The arm of a drone's camera gimbal has a bored hole with a small bearing at its bottom. The hole's outer mouth is open and must be closed.

- Hole: 19.05 mm across, with a 0.4 mm lead-in at the mouth. The bearing's outer face lies 11 mm inside.
- A pin through the bearing stands 2 mm proud of it, turns with the camera and must not be touched.
- Nothing may stand out beyond the arm's flat outer face, because cables and hands pass it.
- Keep out dust and splashes. There is no pressure and no load.
- It should match the arm, which is black.
- The bearing is fitted for life, so the closure needn't open.
- 60 a year.

With no load to carry, a plain disc is enough. I cut it by laser from 1.5 mm 6061 sheet and anodise it black like the arm around it.

At 18.9 mm across it drops into the 19.05 mm hole with 0.15 mm to spare, which glue fills and seals. A press fit would need a closer diameter than laser cutting gives, and a thread or screws would need room in the arm for a closure that never opens.

It is set flush with the outer face. The bore has no ledge to stop it there, and a loose disc could slide in as far as the pin, so tape across the disc and the arm's face holds it until the glue has set. The glue is a thick one and goes on the disc's edge only, so that none runs down to the bearing. The 1.5 mm edge gives the glue something to hold, and the inner side stays 7.5 mm from the turning pin.

The model, in OpenSCAD:

```openscad
// Idler cover.

$fn = 96;

IDLER_BEARING = [10, 12.9, 19, 5];
YOKE_WALL = 1.5;

cylinder(d = IDLER_BEARING[2] - 0.1, h = YOKE_WALL);
```
